- Covers a small infrared sensor board that looks at tendons through the skin; it protects the parts and presses lightly on the skin.
- Datum: the board's upper face, centre of the board.
- Sits in a rubber pocket of 18 × 8 mm with 2 mm corners, whose rim is 1.4 mm above the datum.
- Two sensing sites on the long axis, at ±4.6 mm. Each needs a clear height of 1.3 mm over 7 × 6.5 mm, and 2.2 mm within a 4.4 mm circle at its centre.
- Must pass infrared.
- Sweat, wiping, a strap's light pressure.
- Yearly need: 480.

At 480 small pieces a year with hollows on one side, resin printing gives the detail without a mould. I choose a black resin that passes infrared, so the parts behind it don't show. It must also be a grade tested for long skin contact, washed and fully post-cured as its maker says: resin that is left uncured can give the wearer a lasting allergy.

The body fills the pocket's 18 × 8 mm outline and is 2 mm thick, so it stands 0.6 mm above the rubber. Over each site a disc of 7.2 mm rises a further 1 mm. These discs are what the skin meets, and their edges are rounded by 0.6 mm so that they don't cut in.

Underneath, each site has a cavity of 7.7 × 6.6 mm, 1.3 mm deep, with a 4.4 mm well up to 2.2 mm for the optical parts. That leaves 0.8 mm of resin in the light's way. A wall of 1 mm between the cavities, and 0.7 mm or more along their other sides, stands on the board and carries the pressure.

The cavities' corners are rounded by only 0.25 mm, so that they clear the whole 7 × 6.5 mm at each site. Corners of 1.4 mm would cut into that field's corners by 0.46 mm at the board's ends and by 0.18 mm near the middle. The small radius leaves 0.3 mm of wall at the body's four corners, where the rubber backs it over the cavity's full height.

The part in CadQuery (millimetres):

```python
"""Sensor window. Two round windows that pass infrared, with a wall between the sites."""

import cadquery as cq

SENSOR_BOARD = (18, 8, 0.8)
SENSOR_SITES = (-4.6, 4.6)
SENSOR_POCKET = 2.2

length, width, t = SENSOR_BOARD
sites = [(x, 0) for x in SENSOR_SITES]

plate = (
    cq.Workplane("XY")
    .rect(length, width)
    .extrude(SENSOR_POCKET - t + 0.6)
    .edges("|Z")
    .fillet(2)
)
windows = cq.Workplane("XY").pushPoints(sites).circle(3.6).extrude(3)
part = plate.union(windows).faces(">Z").edges().fillet(0.6)

# The cavities' corners are small, to clear the whole field at each site
cavities = (
    cq.Workplane("XY", origin=(0, 0, -1))
    .pushPoints([(x * 0.95, 0) for x in SENSOR_SITES])
    .rect(7.7, width - 1.4)
    .extrude(1 + 1.3)
    .edges("|Z")
    .fillet(0.25)
)
bores = (
    cq.Workplane("XY", origin=(0, 0, 1))
    .pushPoints(sites)
    .circle(4.4 / 2)
    .extrude(2.2 - 1)
)

result = part.cut(cavities).cut(bores)
```
